A stick of mugwort burns at its lower end and is fed down by a weight. Something must hold up the glowing end, let ash fall and air rise, and come off quickly for a new stick.

- The stick is 40 mm across and slides in a tube of 42 mm bore, which ends 11 mm above the fixing posts' ends.
- Stick and weight together are about 0.25 kg.
- Two posts with M3 threads stand 59 mm apart, either side of the stick's axis. Knurled M3 thumb screws go into them, and should not have to come right out.
- A sleeve with an opening of 78 mm passes over everything from below.
- For a new stick the sleeve comes off first. Then the tube is turned over, burning end up, before this part is taken off, so that stick and weight can't drop out.
- The part touches the ember.
- 400 a year.

The ember rests directly on this part, so it is bare stainless 304, with no coating to burn. A flat laser-cut blank needs no tool at 400 a year, and tumbling rounds its edges.

The disc is 50 mm across with a 42 mm window. Five bars, 1.5 mm wide, cross it at a pitch of 8 mm, so ash falls through gaps of 6.5 mm. The sheet is 1.5 mm thick. If the middle bar alone carried the 2.5 N, it would see 2.5 × 42 / 8 / 0.56 = 23 MPa, low enough for hot steel.

Two ears, 10 mm wide, reach the posts. Over the ears the part is 69 mm long, so it passes the 78 mm opening.

The screw slots are 3.4 mm wide and open sideways, each on the opposite side to the other. With the thumb screws just loosened, the grate swings out from under one and then the other. Turned about its own middle it would catch: the inner corners of the slots' mouths are 28.2 mm from the middle, and the near sides of the screws 28.0 mm.

CAD program (OpenSCAD, mm):

```openscad
// Grate. The ember stands on it, so stick and weight stay in the tube when the sleeve is off. It swings out from under its two thumb screws, one after the other.

$fn = 192;

CLEAR_3 = 3.4;
BURNER_D = 45;
TUBE_WALL = 1.5;
AIR_CIRCLE = 59;
GRATE_D = 50;
GRATE_THICK = 1.5;
GRATE_BAR = 1.5;
GRATE_PITCH = 8;
GRATE_EAR = 10;

module slot(a, b, d) {
    hull() {
        translate(a) circle(d = d);
        translate(b) circle(d = d);
    }
}

module outline() {
    difference() {
        union() {
            circle(d = GRATE_D);
            slot([-AIR_CIRCLE / 2, 0], [AIR_CIRCLE / 2, 0], GRATE_EAR);
        }
        for (a = [0, 180])
            rotate(a)
                slot([AIR_CIRCLE / 2, 0], [AIR_CIRCLE / 2, GRATE_EAR], CLEAR_3);
    }
}

module gaps() {
    offset(r = 0.5) offset(delta = -0.5)
        difference() {
            circle(r = BURNER_D / 2 - TUBE_WALL);
            for (i = [-2:2])
                translate([i * GRATE_PITCH, 0])
                    square([GRATE_BAR, BURNER_D], center = true);
        }
}

linear_extrude(GRATE_THICK)
    difference() {
        outline();
        gaps();
    }
```
